Near each end of a workshop press's lifting bed, a level cross-piece must hold the bed's two plates 145.9 mm apart and, at the winch end, stop the bed at the top of its travel. Measured from the press's centre, each pair of uprights, 130 mm apart, begins at 270 mm, and the bars between them begin at 306.8 mm; the bed's plates run 1.6 mm outside the uprights, a 3 mm lifting rope passes at 274 mm, 14 mm off the midline, or at 280 mm on it, and the fixed stop is a plate edge at 274.5 to 279.3 mm, solid from 20 mm off the midline outward. The finished bed goes in on end and is swung level about its middle, on an axis 68 mm below the cross-piece's top face. The ropes lift 750 N, rooms are damp, and we need 3,000 a year.

The swing into the frame sets this outline. The broad part, welded between the bed plates, ends 260 mm from the centre. Its upper corner then swings on a radius of √(260² + 68²) = 268.7 mm and passes the uprights at 270. At 262 mm it would already jam.

A narrower tongue goes on between the uprights to 291 mm, far enough to pass under the fixed stop. It swings at 299 mm, about 8 mm inside the cross-bars. It is 124 mm wide, with 3 mm to each upright; the bed's plates have only 1.6 mm, so they touch first and the tongue doesn't rub.

A window 56 mm wide, open at the tip, lets the rope through and leaves two 34 mm prongs to meet the stop. The rope has at least 8 mm all round. The same piece serves both ends.

It is laser-cut from 6.35 mm S355, tumbled, and powder coated with the bed.

The part in build123d (millimetres):

```python
"""Bed guide."""

from build123d import *

PX = (1, 0, 0)
PZ = (0, 0, 1)
MEDIUM = 6.35
HEAVY = 9.53
OPENING = 540
LEG_GAP = 130
LEG_IN = LEG_GAP / 2
BED_DEPTH, BED_T = 165, HEAVY
BED_IN = BED_DEPTH / 2 - BED_T  # 1.6 clear of each leg
TIE_X0 = 236
TIE_X1 = 291
TIE_SIDE_PLAY = 3
ROPE_WINDOW = (54, 56, 6)
GUIDE_END_PLAY = 10


def plan_view(x):
    """A sketch plane that reads in the press's x and y, for a piece whose origin lies at x."""
    return Plane((-x, 0, 0), PX, PZ)


def outline(corners, mode=Mode.ADD):
    """A polygon in the open sketch, whichever way round its corners are listed."""
    area = sum(a[0] * b[1] - b[0] * a[1] for a, b in zip(corners, [*corners[1:], corners[0]]))
    Polygon(*(corners if area > 0 else corners[::-1]), align=None, mode=mode)


def patch(u0, u1, v0, v1, mode=Mode.ADD):
    """A rectangle in the open sketch, by its edges."""
    outline([(u0, v0), (u1, v0), (u1, v1), (u0, v1)], mode)


def cross_plate(end_play):
    """Spans the bed plates; its shoulders stop end_play short of the uprights and its tongue lies between them."""
    with BuildSketch(plan_view(TIE_X0), mode=Mode.PRIVATE) as face:
        patch(TIE_X0, OPENING / 2 - end_play, -BED_IN, BED_IN)
        patch(TIE_X0, TIE_X1, TIE_SIDE_PLAY - LEG_IN, LEG_IN - TIE_SIDE_PLAY)
    return face.sketch


with BuildPart() as guide:
    extrude(cross_plate(GUIDE_END_PLAY), amount=MEDIUM)
    with BuildSketch(plan_view(TIE_X0)):
        with Locations((TIE_X1, 0)):
            RectangleRounded(*ROPE_WINDOW)
    extrude(amount=MEDIUM, mode=Mode.SUBTRACT)

result = guide.part
```
